Customers bolt arms and sensors to the top frame of an orchard rover, each in a different place. This is the frame's long side member; positions run from its middle.

- Mounting must be possible anywhere along the top, without drilling.
- Cross members, 40 mm square, butt on the inner face, centred at ±265 mm and flush with the ends. Their corner brackets take M8 screws at ±189 and ±223 mm, at mid-height.
- Support plates on the outer face take M6 screws at ±60 and ±180 mm, at mid-height.
- Customer load: 315 N on the frame. Assume all of it at one end of one member, tripled for bumps.
- Outdoors, unpainted.
- 20 a year.

Mounting anywhere without drilling calls for a slot along every face, and that exists as stock: 40 × 40 profile with 8 mm slots, in 6063. At 20 a year a saw cut is all the work. The same slots take the M8 nuts for the corner brackets and the M6 nuts for the support plates, so there isn't a hole to place.

The length is 570 mm, from the outside of one cross member to the outside of the other.

The load case hangs 945 N on the end, 105 mm beyond the last support screw: 99 N m. The section has about 11 cm⁴, or 5.5 cm³ of modulus, so the stress is 18 MPa. Stiffness and strength are ample; the 40 mm size follows the cross members.

The part in build123d (millimetres):

```python
"""Side rail."""

from build123d import *

PROFILE, SLOT, SLOT_LIP, SLOT_DEEP, SLOT_WIDE, SLOT_WALL, PROFILE_CORE, PROFILE_VOID = 40, 8, 4.5, 12.2, 21, 3, 6.8, 5.5  # slot 8 profile
FRAME_L = 570


def profile_section():
    face, floor, wall = PROFILE / 2, PROFILE / 2 - SLOT_DEEP, PROFILE / 2 - SLOT_LIP - SLOT_WALL
    groove = [(face, SLOT / 2), (face - SLOT_LIP, SLOT / 2), (face - SLOT_LIP, SLOT_WIDE / 2), (wall, SLOT_WIDE / 2), (floor, SLOT_WIDE / 2 - wall + floor)]
    with BuildSketch() as shape:
        RectangleRounded(PROFILE, PROFILE, 3)
        with PolarLocations(0, 4):
            Polygon(*groove, *[(x, -y) for x, y in reversed(groove)], align=None, mode=Mode.SUBTRACT)
        with GridLocations(PROFILE - PROFILE_VOID - 4, PROFILE - PROFILE_VOID - 4, 2, 2):
            RectangleRounded(PROFILE_VOID, PROFILE_VOID, 1, mode=Mode.SUBTRACT)
        Circle(PROFILE_CORE / 2, mode=Mode.SUBTRACT)
    return shape.sketch


long = FRAME_L

with BuildPart() as bar:
    extrude(profile_section(), amount=long / 2, both=True)

result = bar.part
```
